Each corner of a cart for heavy crates stands on a swivel castor. The castor needs a seat between two parallel steel tubes of the cart's low frame.

- The tubes' facing sides are 175 mm apart. Datum: midway between them.
- The castor's swivel axis lies 32.5 mm from the datum, toward the inner tube.
- Castor plate: 80 x 100 mm, four M8 screws from below, 60 mm apart across the gap and 80 mm along the tubes. They reach 11 mm past the plate.
- The wheel touches the floor 30 mm off the swivel axis, in any direction.
- The loaded cart weighs 645 kg, and on an uneven floor two diagonal castors may carry it all: 3.2 kN each.
- Indoors, dry; the frame is welded and painted.
- 800 a year.

The seat is a plain plate that bridges the gap and is welded to both tubes. Mild steel welds to the frame without trouble, and a laser cuts the outline.

The worst case is the wheel trailing toward the middle, which puts the 3.2 kN almost at mid-span. The moment is 3,200 x 85 x 90 / 175 = 140 N m. Across the two screw holes there, 110 mm of width shrinks to 94, and at 8 mm thickness the stress is about 140 MPa. S235 carries that with some room for knocks.

The four M8 threads are cut in the plate itself, so the castor can be changed from below without reaching for nuts inside the frame. Eight millimetres gives each screw more than six turns.

The corners are chamfered by 6 mm.

CAD program (CadQuery, mm):

```python
"""Castor pad. Welded between the sills; x = 0 midway between them"""

import cadquery as cq

CASTOR_HOLES = [(x, y) for x in (-30, 30) for y in (-40, 40)]  # in the castor plate, 80 x 60 apart
CART_X, TUNNEL_X = 660, 385
TUBE = 50
CART_CASTOR_X = 490
CART_PAD = (CART_X - TUNNEL_X - 2 * TUBE, 110, 8)


def shifted(spots, at):
    return [(x + at[0], y + at[1]) for x, y in spots]


result = (
    cq.Workplane("XY")
    .box(*CART_PAD)
    .edges("|Z")
    .chamfer(6)
    .faces(">Z")
    .workplane(origin=(0, 0, 0))
    .pushPoints(shifted(CASTOR_HOLES, (CART_CASTOR_X - (CART_X + TUNNEL_X) / 2, 0)))
    .hole(8)
)
```
